In each of a quadcopter's four motor pods, this gear takes the drive from a motor lying across the rotor shaft and slows it 4.5 times, passing up to 10 mN m at 8000 rpm. With the rotor axis and the underside of the lower ball bearing as datum, the motor's axis lies 6.6 mm below and carries a nylon pinion of ten teeth, module 0.4, 20°, 4.96 mm over its tips, with teeth from 7.5 to 10.5 mm out and a 4.98 mm flange inside them; the steel rotor shaft is 2.1 mm thick up to 0.5 mm below the bearing, with a 3.2 mm head 5.3 mm down. The bearing's inner ring is 3 mm across and must be the only part of it touched, a motor stop limits the radius to 10.2 mm, and the yearly need is 400,000 for dry, unsealed running.

Ten pinion teeth and a ratio of 4.5 ask for 45 teeth, on the face of a disc because the axes cross. Acetal is slippery and runs dry against nylon, and moulding forms such teeth at no extra cost.

- The teeth run from radius 8.5 to 9.9 mm. At 8.5 mm they roll at 8.5 / 4.5 = 1.89 mm on the pinion, just outside its 1.88 mm base circle; further in there is no true flank.
- Backlash is 0.1 mm. The disc is 20 mm across, which leaves 0.2 mm to the motor stop.
- The disc is 1.1 mm thick, with five 3.6 mm holes that save mass.
- The bore is 2.07 mm, pressed on the 2.1 mm shaft, in a hub 4.2 mm across that sits on the shaft's head.
- A raised land, 3 mm across, stops 0.05 mm under the bearing, so it can touch only the inner ring.
- Five short ribs brace the hub, and one takes the gate on its end.

The part in build123d (millimetres):

```python
"""Crown gear. The rotor's axis is z, and the teeth point down; the underside of the lower bearing lies at z = -11."""

import math
from build123d import *

DRAFT = 1.0
FINE = 0.7  # draft of a post unless told otherwise; all posts here are straight
TOWER_Z = -11
MOTOR_Z = -17.6
MODULE, PINION_TEETH, CROWN_TEETH, SHIFT, BACKLASH = 0.4, 10, 45, 0.3, 0.1
CROWN_FACE, CROWN_HUB = (8.5, 9.9), (4.2, -16.3)  # radii of the teeth; hub's diameter and underside
CROWN_SPOKES, CROWN_RIB = 5, (3, 1.5)  # a rib from the hub under each spoke: reach from the axis, less half the width, and width; the gate lies on the end of one, where nothing passes
SHAFT_WIRE = 2.1
END_FLOAT = 0.05  # between gear and lower bearing
CUT = Mode.SUBTRACT


def tan(degrees):
    return math.tan(math.radians(degrees))


def both(half):
    """A whole outline from its half on +x."""
    return [*half, *((-p[0], *p[1:]) for p in reversed(half) if p[0])]


def outline(points, inset=0.0):
    """Sketch through anticlockwise corners (x, y) or (x, y, radius), its sides moved in by inset."""
    bends, edges = [], []
    for before, point, after in zip([points[-1], *points], points, [*points[1:], points[0]]):
        here = Vector(*point[:2])
        a, b = (here - Vector(*before[:2])).normalized(), (Vector(*after[:2]) - here).normalized()
        half = math.atan2(a.cross(b).Z, a.dot(b)) / 2
        inward, hand = Vector(0, 0, 1).cross(a + b).normalized(), math.copysign(1, half)
        here += inward * (inset / math.cos(half))
        radius = max(point[2] - hand * inset, 0.4) if len(point) > 2 else 0
        reach = radius * math.tan(abs(half))
        bends.append((here - a * reach, here + inward * (hand * radius * (1 / math.cos(half) - 1)), here + b * reach))
    for last, (start, middle, end) in zip([bends[-1], *bends], bends):
        edges.append(Edge.make_line(last[2], start))
        if start != end:
            edges.append(Edge.make_three_point_arc(start, middle, end))
    return Face(Wire(edges))


def rectangle(x0, x1, y0, y1, radius=None):
    (x0, x1), (y0, y1) = sorted((x0, x1)), sorted((y0, y1))
    return outline([(x, y, radius) if radius else (x, y) for x, y in ((x0, y0), (x1, y0), (x1, y1), (x0, y1))])


def drafted(sketch, z0, z1, angle=DRAFT, on=Plane.XY):
    """The sketch extruded from z0, where it is true to size, to z1; it narrows by angle, and widens if that is negative."""
    way = math.copysign(1, z1 - z0)
    solid = Solid.extrude(Pos(0, 0, z0) * sketch, (0, 0, z1 - z0))
    if angle:
        sides = [face for face in solid.faces() if abs(face.normal_at().Z) < 0.5]
        solid = solid.draft(sides, Plane((0, 0, z0), z_dir=(0, 0, way)), angle)
    return solid.moved(on.location)


def block(x0, x1, y0, y1, z0, z1, angle=0.0, radius=None):
    return drafted(rectangle(x0, x1, y0, y1, radius), z0, z1, angle)


def post(d, z0, z1, angle=FINE, on=Plane.XY):
    """A round boss or hole on the z axis, d across at z0."""
    plane, height = Plane((0, 0, z0), z_dir=(0, 0, z1 - z0)), abs(z1 - z0)
    solid = Solid.make_cone(d / 2, d / 2 - height * tan(angle), height, plane) if angle else Solid.make_cylinder(d / 2, height, plane)
    return solid.moved(on.location)


def pinion_half_angle(radius):
    """Half the angle that a pinion tooth takes at that radius."""
    pitch = MODULE * PINION_TEETH / 2
    involute = lambda r: math.tan(a := math.acos(min(pitch * math.cos(math.radians(20)) / r, 1))) - a
    return MODULE * (math.pi / 2 + 2 * SHIFT * tan(20)) / (2 * pitch) + involute(pitch) - involute(radius)


PINION_R = MODULE * PINION_TEETH / 2
PINION_TIP, PINION_ROOT = PINION_R + MODULE * (0.9 + SHIFT), PINION_R - MODULE * (1.25 - SHIFT)
CROWN_TIP, CROWN_ROOT = MOTOR_Z + PINION_ROOT + 0.45 * MODULE, MOTOR_Z + PINION_TIP + 0.3 * MODULE
CROWN_BACK = CROWN_ROOT + 1.1


def crown_tooth_section(radius):
    """At each radius a crown tooth is the rack tooth that rolls with the pinion there."""
    rolling = radius * PINION_TEETH / CROWN_TEETH
    flank = math.tan(math.acos(PINION_R * math.cos(math.radians(20)) / rolling))
    half = (2 * math.pi * radius / CROWN_TEETH - 2 * rolling * pinion_half_angle(rolling) - BACKLASH) / 2
    tip, root = ((half + (z - MOTOR_Z - rolling) * flank, z) for z in (CROWN_TIP, CROWN_ROOT + 0.05))
    return Plane.YZ.offset(radius) * outline(both([tip, root]))


(hub, low), (reach, width) = CROWN_HUB, CROWN_RIB
with BuildPart() as gear:
    with BuildSketch(Plane.XZ):
        Polygon((0, low), (hub / 2, low), (hub / 2, CROWN_ROOT), (CROWN_FACE[1] + 0.1, CROWN_ROOT), (CROWN_FACE[1] + 0.1, CROWN_BACK), (hub / 2, CROWN_BACK),
                (hub / 2 - 0.03, TOWER_Z - 0.45), (1.5, TOWER_Z - 0.45), (1.5, TOWER_Z - END_FLOAT), (0, TOWER_Z - END_FLOAT), align=None)
    revolve(axis=Axis.Z)
    with PolarLocations(0, CROWN_TEETH):
        add(Solid.make_loft([crown_tooth_section(r).outer_wire() for r in CROWN_FACE], ruled=True))
    with PolarLocations(0, CROWN_SPOKES, 180):
        add(block(hub / 2 - 0.5, reach + width / 2, -width / 2, width / 2, low, CROWN_ROOT, -DRAFT))
    with PolarLocations(5.3, CROWN_SPOKES):
        add(post(3.6, low, 0, 0), mode=CUT)
    add(post(SHAFT_WIRE - 0.03, low, 0, 0), mode=CUT)

result = gear.part
```
